A hub motor's rotor is a cup, open toward the robot's leg. Design the lid that closes it and carries its inboard bearing.

Distances run outboard from the fixed cheek beside the wheel.
- The cup's mouth is at 6 mm: 116 mm outside, 104.08 mm bore, with six M3 threads on a 110 mm circle.
- The bearing, 37 mm outside and 7 wide, lies at 4 to 11 mm. The wheel carries up to 750 N, and this bearing about half.
- A magnetic encoder ring, 62 × 50 × 2.5 mm, turns with the lid. Its face must lie 2.4 mm from a fixed circuit board, 95 mm across with a 46 mm hole in its middle, whose near side is at 9.9 mm.
- Nothing that turns may come within 1 mm of the cheek, screw heads included.
- An O-ring, 101 × 1.5 mm, must keep out cleaning water.
- 300 a year.

This lid sets how true the rotor runs, because it centres one bearing in the cup. So the spigot, 103.98 mm across, and the 36.98 mm bearing seat are turned in one chucking, in 6061.

There is little depth. The outer face lies 2 mm from the cheek, and the rim under the screws is set back another 1.5 mm, so that M3 button heads end about level with the face.

Inside, a ring-shaped recess from 44 to 98 mm across leaves a 3 mm floor. The encoder ring is bonded to that floor, which puts its face at 7.5 mm, 2.4 from the board. The recess also clears the board's edge by 1.5 mm all round. What remains in the middle is a 3.5 mm wall round the bearing, with a 34 mm bore behind it as a shoulder. This wall reaches 1.1 mm into the board's hole, 1 mm clear all round.

The O-ring lies in a groove 2 mm wide in the spigot, so it seals on the cup's bore and the screws needn't squeeze it.

CAD program (FreeCAD, mm):

```python
"""End plate. z runs outboard, and z = 0 lies 22 mm from the cheek."""

import math
import FreeCAD as App
import Part
from FreeCAD import Vector


def sin(degrees):
    return math.sin(math.radians(degrees))


def cos(degrees):
    return math.cos(math.radians(degrees))


BIG_SEAT = 36.98
BIG_AT = -18
MAGNET_D = 104
HUB_D = 116
HUB_MOUTH = -16
HUB_SCREWS = 6
HUB_SCREW_R = 55
PLATE_FACE, PLATE_RIM, PLATE_FLOOR, SPIGOT_END = -20, -18.5, -17, -11
CLEAR = {3: 3.4, 4: 4.5, 5: 5.5, 6: 6.6}  # ISO 273, medium
Z = Vector(0, 0, 1)


def pin(at, way, d, length):
    """A round pin from a point."""
    return Part.makeCylinder(d / 2, length, Vector(*at), way)


def turned(profile):
    """A round body from its half section (radius, z)."""
    points = [Vector(r, 0, z) for r, z in profile]
    face = Part.Face(Part.makePolygon(points + points[:1]))
    return face.revolve(Vector(0, 0, 0), Z, 360)


def ring(outer, inner, z0, z1):
    return turned([(inner / 2, z0), (outer / 2, z0), (outer / 2, z1), (inner / 2, z1)])


SEAL_GROOVE = (MAGNET_D - 2.35, HUB_MOUTH + 1.2, 2)  # root diameter, start and width, for an O-ring 101 x 1.5
PLATE_OUTSIDE = [(17, PLATE_FACE), (49.5, PLATE_FACE), (51, PLATE_RIM), (HUB_D / 2 - 0.2, PLATE_RIM), (HUB_D / 2 - 0.2, HUB_MOUTH), (MAGNET_D / 2 - 0.01, HUB_MOUTH),
                 (MAGNET_D / 2 - 0.01, SPIGOT_END - 0.6), (MAGNET_D / 2 - 0.6, SPIGOT_END)]
PLATE_INSIDE = [(BIG_SEAT / 2 + 0.5, SPIGOT_END), (BIG_SEAT / 2, SPIGOT_END - 0.5), (BIG_SEAT / 2, BIG_AT), (17, BIG_AT)]
PLATE_RECESS = (98, 44)


def hub_screws():
    return [(HUB_SCREW_R * cos(360 * k / HUB_SCREWS), HUB_SCREW_R * sin(360 * k / HUB_SCREWS)) for k in range(HUB_SCREWS)]


root, start, width = SEAL_GROOVE
part = turned(PLATE_OUTSIDE + PLATE_INSIDE)
part = part.cut(ring(HUB_D, root, start, start + width))
part = part.cut(ring(*PLATE_RECESS, PLATE_FLOOR, SPIGOT_END))
for x, y in hub_screws():
    part = part.cut(pin((x, y, PLATE_FACE), Z, CLEAR[3], 6))

result = part.removeSplitter()
Part.show(result)
```
